Each fork of a pallet truck has a small roller under its tip. Two lugs carry it, and they must also help the tip over boards that lie across the bottom of some pallets.

Datum is the roller's axis, with the fork lowered; "ahead" is toward the tip.
- The floor is 32 mm below the axis, the tip plate's underside 47 above it.
- Roller 40 mm across and 40 wide, on a 10 mm axle. The lugs' middles are 25 mm to each side.
- Boards are 22 mm thick.
- The fork's large load roller begins 93 mm behind the axis and lies in line with the lugs. The tip must not drop off a board before that roller gets there.
- The tip's skirt leaves 57 mm ahead of the axis.
- Load: about 1 kN per pair, dry floor, scraping contact.

Needed: 1,200 a year.

A plain bracket would hold the axle, but a board would strike its edge. So the lug is a runner as well.

Its nose is 53 mm ahead of the axis, and the lower corner there is 26 mm above the floor, over a 22 mm board. From it a ramp of 15° leads down to the sole, 18.5 mm below the axis. The roller stands 1.5 mm lower than the sole and does the rolling.

Behind the roller the sole runs on, then rises at 15° to a tail at 80 mm. That leaves 13 mm to the load roller, so the tail holds the fork up until that roller meets the board. The sole's corners are rounded by 20, so they slide and don't dig in.

With 500 N a lug, strength decides nothing. 8 mm S235 gives a sole wide enough to slide on wood. The outline is laser-cut; the axle's hole is reamed in line after both lugs are welded to the tip.

The part in OpenSCAD (millimetres):

```openscad
// Entry lug. A runner: its ramp leads a bottom board under the entry roller, and its tail keeps the fork up until the load rollers are on the board.

$fn = 96;

WALL = 8;
FORK_T = 6;
FORK_TOP = 85;
FORK_UNDER = FORK_TOP - FORK_T;
ENTRY = [-1105, 32];
ENTRY_PIN = 10;
// an entry lug's nose, toe and tail, and its sole, from the roller's axis
RUNNER = [-53, -5, 80];
RUNNER_DROP = 18.5;
RUNNER_RAMP = 15;

nose = RUNNER[0];
toe = RUNNER[1];
tail = RUNNER[2];
sole = -RUNNER_DROP;
top = FORK_UNDER - ENTRY[1];

function xy(p) = [p[0], p[1]];
function unit(v) = v / norm(v);

// The arc that rounds corner p, between its neighbours a and b.
function corner(a, p, b, r) =
    let (
        u = unit(a - p),
        v = unit(b - p),
        half = acos(u * v) / 2,
        centre = p + unit(u + v) * r / sin(half),
        start = p + u * r / tan(half) - centre,
        turn = sign(cross(v, u)) * (180 - 2 * half),
        steps = ceil(abs(turn) * $fn / 360)
    )
    [for (i = [0 : steps])
        let (t = turn * i / steps)
        centre + [start[0] * cos(t) - start[1] * sin(t),
                  start[0] * sin(t) + start[1] * cos(t)]];

// A polygon through [u, v], or [u, v, radius] for a rounded corner.
module outline(points) {
    n = len(points);
    polygon([
        for (i = [0 : n - 1])
            let (p = points[i])
            each len(p) > 2
                ? corner(xy(points[(i + n - 1) % n]), xy(p), xy(points[(i + 1) % n]), p[2])
                : [p]
    ]);
}

linear_extrude(height = WALL, center = true)
    difference() {
        outline([
            [nose, top],
            [nose, sole + (toe - nose) * tan(RUNNER_RAMP), 5],
            [toe, sole, 20],
            [tail - 25, sole, 20],
            [tail, sole + 25 * tan(RUNNER_RAMP), 4],
            [tail, 0, 4],
            [28, 12, 10],
            [16, top]
        ]);
        circle(d = ENTRY_PIN);
    }
```
